- Task: fasten the side of a robot's large formed ABS cover to a steel angle on the deck. No screw may show outside.
- Datum: inner face of the cover's flank, at the front face of the angle.
- Cover: the flank leans in by 4 degrees and runs straight for 75 mm ahead of the angle. Formed covers vary by a millimetre or more.
- Angle: its upright face stands square to the flank. An M5 screw comes through it from behind, 26 mm in from the cover.
- Nobody can reach the front of the joint once the cover is on.
- Load: a 250 N pull on the cover, fore or aft, taken by one side alone.
- Two per robot, left and right, 800 a year.

A hidden joint on a formed cover means bonding, and bonding also solves the tolerance. The bracket is screwed to its angle first, and the cover is lowered onto wet adhesive, which fills whatever gap that cover leaves. The hole lies 24 mm from the long leg's outer face, and the screw 26 mm from the cover, which leaves 2 mm for adhesive and tolerance. With the hole at 26 mm there would be no gap, and a flank 1 mm too far in would touch the bracket 1 / tan 4° = 14 mm before the cover is down.

It is an L of 3 mm 5052 sheet, 40 mm wide, laser cut and bent once. The long leg runs 70 mm forward along the flank. Its flat part gives 64 x 40 = 2560 mm² of bond, so 250 N is only 0.1 MPa in shear. The screw lies 26 mm off the cover, and that adds peel: 250 x 26 / (40 x 64² / 6) = 0.24 MPa at the ends, if leg and cover stay stiff. Both are small for a structural adhesive. The short leg turns inward for 34 mm.

The screw pulls 21 mm from the long leg: 250 x 21 / 60 = 88 MPa, under half of the yield. A 6.4 mm hole takes a pressed-in M5 nut, since no spanner gets there.

The bend is a plain right angle. The whole bracket leans 4 degrees with the wall, and the screw still meets it squarely, so one part fits both sides. Aluminium needs no coating under the adhesive.

CAD program (FreeCAD, mm):

```python
"""Flank bracket. Bonded to the inside of the cover's flank; its screw goes in from behind.

Drawn for the left side; turned over, it fits the right. The origin is the brief's datum, at half the bracket's width:
x points out through the cover, y aft, and z up along the flank.
"""

import math

import FreeCAD as App
import Part
from FreeCAD import Vector

SHEET_T = 3
BRACKET_W, BRACKET_REACH, BRACKET_HIGH = 40, 26, 70  # width, cover to screw, length along the flank
BOND_GAP = 2  # between cover and long leg, for adhesive and tolerance
CLINCH_HOLE = {4: 5.4, 5: 6.4}
UP = Vector(0, 0, 1)
AFT = Vector(0, 1, 0)


def bent(x_out, x_end, y_end, t, width):
    """An L of sheet of thickness t, its outer faces at x_out and y = 0, bent with an inner radius of t."""
    z = -width / 2
    radius = t
    cx, cy = x_out - t - radius, -t - radius  # centre of the bend

    def on_bend(r, angle):
        a = math.radians(angle)
        return Vector(cx + r * math.cos(a), cy + r * math.sin(a), z)

    outer = [on_bend(radius + t, a) for a in (0, 45, 90)]
    inner = [on_bend(radius, a) for a in (90, 45, 0)]
    leg_out, leg_in = Vector(x_out, y_end, z), Vector(x_out - t, y_end, z)
    foot_out, foot_in = Vector(x_end, 0, z), Vector(x_end, -t, z)
    profile = Part.Wire([
        Part.LineSegment(leg_out, outer[0]).toShape(),
        Part.Arc(*outer).toShape(),
        Part.LineSegment(outer[2], foot_out).toShape(),
        Part.LineSegment(foot_out, foot_in).toShape(),
        Part.LineSegment(foot_in, inner[0]).toShape(),
        Part.Arc(*inner).toShape(),
        Part.LineSegment(inner[2], leg_in).toShape(),
        Part.LineSegment(leg_in, leg_out).toShape(),
    ])
    return Part.Face(profile).extrude(UP * width)


def hole(at, out, d, deep=12):
    """A cutter for a hole under a face at a point; out points out of the face."""
    return Part.makeCylinder(d / 2, deep + 1, at - out * deep, out)


FLANK_FIXING = Vector(-BRACKET_REACH, 0, 0)

bracket = bent(-BOND_GAP, -BRACKET_REACH - 10, -BRACKET_HIGH, SHEET_T, BRACKET_W)
bracket = bracket.cut(hole(FLANK_FIXING, AFT, CLINCH_HOLE[5]))

result = bracket
Part.show(result)
```
